- Locks a swivel joint on a round plastic neck and keeps a rubber ring below it squeezed.
- Datum: the upper face of the steel washer on which it sits. The washer is 16 mm across.
- The neck is 10 mm across, with a groove 8.6 mm across from -0.2 to 1.6 mm.
- The neck consists of two half-rounds, which this part must also hold together. It goes on from the side, along their parting plane.
- While it goes on, it has to push the washer down by 0.5 mm, to the datum, against the rubber. Final force about 60 N upwards.
- A surrounding skirt is 16.4 mm inside.
- Laboratory staff take it off for cleaning. Steam at 121 °C.
- One per pipette, 20,000 pipettes a year.

A flat C-shaped clip suits a groove that is reached only from the side. It is 1.6 mm thick, to fill the groove up to its top face, and 15.6 mm across, inside the skirt.

The inner circle is 8.66 mm across. The throat is 8 mm wide, so the arms spring open by 0.3 mm a side over the groove and close behind it. They lie on either side of the parting plane and so hold the two halves together, with 0.06 mm of play. The mouth widens outwards to lead the neck in.

From 3 mm past the centre the upper face slopes down towards the tips at 0.16 to 1. The thin tips enter over the washer first, and the slope then wedges it down against the rubber. In place, the clip bears on about 13 mm² of the groove, so 60 N gives 5 MPa. PPSU springs, and bears steam under load. Two plain mould plates form the shape.

CAD program (OpenSCAD, mm):

```openscad
// Neck clip.

$fn = 96;

LOCK_R = 4.3;
NECK_CLIP_T = 1.6;

throat = LOCK_R - 0.3;
clip_r = 7.8;
wedge_x = 3;        // the tips start to thin here
wedge_slope = 0.16;

module clip_profile() {
    difference() {
        circle(clip_r);
        circle(LOCK_R + 0.03);
        polygon([[0, -throat], [3, -throat], [8, -4.8], [8, 4.8], [3, throat], [0, throat]]);
    }
}

// all that lies above the sloped top of the tips
module wedge_cut() {
    translate([wedge_x, 0, NECK_CLIP_T])
        rotate([90, 0, 0])
            linear_extrude(height = 2 * clip_r + 2, center = true)
                polygon([[-1, wedge_slope], [6, -6 * wedge_slope], [6, wedge_slope]]);
}

difference() {
    linear_extrude(height = NECK_CLIP_T) clip_profile();
    wedge_cut();  // its tips wedge the washer down
}
```
